A satellite receiver with a compass rides on top of a thin mast on a survey drone. This part joins the receiver and its cap to the mast. Datum: the mast's axis and its upper end face.

- Mast: tube 6 mm outside. A notch 1.7 wide and 3 mm deep crosses its end.
- Receiver: disc 50 mm across and 2.5 thick, with a 25 mm square block 6.5 high in all. It has a 2.5 mm hole 20 mm from the axis, in the direction square to the notch.
- Its 2.8 mm lead leaves downward, 9 mm from the axis on the side opposite the hole. This is the left side, looking toward the drone's nose.
- Cap: 61 mm outside, 57.8 inside; its rim lies 4 mm above the mast's end.
- The compass heading must follow the notch within 2°.
- Outdoors in full sun, -10 to 40 °C.
- 600 a year.

The part has to hold a heading and stand in the sun, so I mould it in ASA, which weathers well.

A 2 mm floor carries the receiver. Below it a 9 mm socket takes the mast; its bore opens from 6.1 to 6.26 mm, which releases the core and leaves room for adhesive. A rib 1.6 wide and 2.5 mm deep crosses the socket and enters the mast's notch. With 0.05 mm of play at each side, 3 mm from the axis, the heading can err by about 1°. But the rib also enters the notch with the base turned half round, which reverses the heading, so the fitter must check that the lead's hole is on the left, looking toward the nose, before the base is bonded. A 2.4 mm peg in the receiver's hole fixes one point on the line square to the rib. The disc has 2.4 mm of room round it and could turn about the peg, so a jig must centre it while it is bonded.

The lead passes through a 4.4 mm hole. The rim is 61 mm across, flush with the cap, and a lip 1.5 mm high and 57.6 mm across centres the cap for bonding.

The model, in OpenSCAD:

```openscad
// Puck base. z points up from the cap's rim, so the mast's end lies at z = -4.

$fn = 192;

GLUE_GAP = 0.1;
MAST_D = 6;
PUCK_KEY = [1.6, 2.5];
RECEIVER_PEG = [20, 2.5];
PUCK_D = 61;
PUCK_BASE = 4;
PUCK_WALL = 1.6;
PUCK_SOCKET = 9;
PUCK_LEAD = 9;

eps = 0.01;

function lean(height, draft) = abs(height) * tan(draft);

// A round boss that stands on z = 0 and is sunk by eps; draft narrows it toward the end.
module peg(d, height, draft = 0) {
    translate([0, 0, -eps])
        cylinder(h = height + eps, r1 = d / 2 + lean(eps, draft), r2 = d / 2 - lean(height, draft));
}

r = PUCK_D / 2;
floor_z = 2 - PUCK_BASE;
bore = (MAST_D + GLUE_GAP) / 2;
foot = -PUCK_BASE - PUCK_SOCKET;
lip = r - PUCK_WALL - 0.1;

module body() {
    rotate_extrude()
        polygon([
            [0, -PUCK_BASE], [bore, -PUCK_BASE], [bore + 0.08, foot], [4.8, foot], [5.2, -PUCK_BASE],
            [r - 1.5, -PUCK_BASE], [r - 0.1, floor_z - 0.5], [r, 0], [lip, 0],
            [lip - 0.1, 1.5], [lip - 1.2, 1.5], [lip - 1.4, floor_z], [0, floor_z]
        ]);
}

difference() {
    body();
    translate([-PUCK_LEAD, 0, -PUCK_BASE])
        peg(4.4, PUCK_BASE);
}

// Key across the socket
translate([-PUCK_KEY[0] / 2, -(MAST_D + 1) / 2, -PUCK_BASE - PUCK_KEY[1]])
    cube([PUCK_KEY[0], MAST_D + 1, PUCK_KEY[1] + eps]);

// Receiver peg
translate([RECEIVER_PEG[0], 0, floor_z])
    peg(RECEIVER_PEG[1] - 0.1, 2.4, draft = 1);
```
